- Job: keeps two hull flanges a set distance apart and forms the outer wall of an O-ring groove between them.
- Datum: hull axis, angles from the top.
- Flanges: 1820 mm outside, with an ear of 72 mm radius each side round an M36 foot pin at 900 mm out and 480 mm down.
- Bolts: 24 M24 on a 1670 circle, the first at 7.5°. On the same circle, 16 mm dowels at ±60° and spare 16 mm dowel holes at ±30° and ±150°.
- O-ring: 17 mm cord on a 1602 centreline, to be squeezed 25% and fill at most 85% of its groove. The groove's inner wall is at 1580.5 diameter.
- The flange faces stay as welded, and the two together may stand 2.6 mm off.
- Sea water outside; up to 3 bar across the joint.
- Three a year.

The cord sets the thickness. Plate of 12.7 mm squeezes 17 mm cord by 4.3, or 25%, and leaves 10% where the two flanges together stand 2.6 mm off. A bore of 1623.5 makes the groove 21.5 wide, so the cord fills 83% of it.

That leaves 10 mm of land between the groove and the bolt holes, which are 26 mm to forgive flanges drilled after welding. The dowel and spare holes are 17 mm: the flanges locate each other, and this ring must not fight them. The ears repeat the flanges' outline, so the foot clamps solid metal, with a 37 mm hole for the pin.

With both faces used as rolled, the ring is a flat profile in S355, laser-cut complete with its holes and painted.

The model, in CadQuery:

```python
"""Spacer ring."""

import math
import cadquery as cq

SIDES = (-1, 1)
T13 = 12.7
CLEAR = {3: 3.4, 4: 4.5, 5: 5.5, 6: 6.6, 8: 9, 10: 11, 12: 13.5, 16: 17.5, 20: 22, 24: 25, 30: 31, 36: 39, 42: 44}
FLANGE_R = 910
SPACER_T = T13
BOLT_R, RING_BOLTS = 835, 24
DOWEL_D = 16
DOWEL_ANGLES, SPARE_ANGLES = (-60, 60), (-30, 30, -150, 150)
GROOVE_W = 21.5
GROOVE_RS = (769, 801)
PIN_Y, PIN_Z, EAR_R = 900, -480, 72


def sin(degrees):
    return math.sin(math.radians(degrees))


def cos(degrees):
    return math.cos(math.radians(degrees))


def clock(radius, angle):
    return radius * sin(angle), radius * cos(angle)


def circle_of(radius, count, offset=0.5):
    return [clock(radius, 360 / count * (k + offset)) for k in range(count)]


def eye(base, centre, r):
    """The outline of a lug: from the two base points, left and right, tangent to a round end."""
    angles = [
        math.atan2(y - centre[1], x - centre[0]) + way * math.acos(r / math.dist((x, y), centre))
        for (x, y), way in zip(base, SIDES)
    ]
    start, middle, end = [
        (centre[0] + r * math.cos(a), centre[1] + r * math.sin(a)) for a in (angles[0], sum(angles) / 2, angles[1])
    ]
    return cq.Workplane("XY").moveTo(*base[0]).lineTo(*start).threePointArc(middle, end).lineTo(*base[1]).close()


FLANGE_BOLTS = circle_of(BOLT_R, RING_BOLTS)
EARS, JOINT_BOLT_HOLE, EAR_HOLE = [(side * PIN_Y, PIN_Z) for side in SIDES], CLEAR[24] + 1, CLEAR[36] - 2
inner_r = GROOVE_RS[1] + GROOVE_W / 2
t = SPACER_T
cut = [(FLANGE_BOLTS, JOINT_BOLT_HOLE), (EARS, EAR_HOLE), ([clock(BOLT_R, a) for a in SPARE_ANGLES + DOWEL_ANGLES], DOWEL_D + 1)]

ear = eye([clock(FLANGE_R - 1, 110), clock(FLANGE_R - 1, 127.5)], (PIN_Y, PIN_Z), EAR_R).extrude(t)

part = (
    cq.Workplane("XY")
    .circle(FLANGE_R)
    .circle(inner_r)
    .extrude(t)
    .union(ear)
    .union(ear.mirror("YZ"))
)
for points, d in cut:
    part = part.faces(">Z").workplane(origin=(0, 0, 0)).pushPoints(points).hole(d)

result = part
```
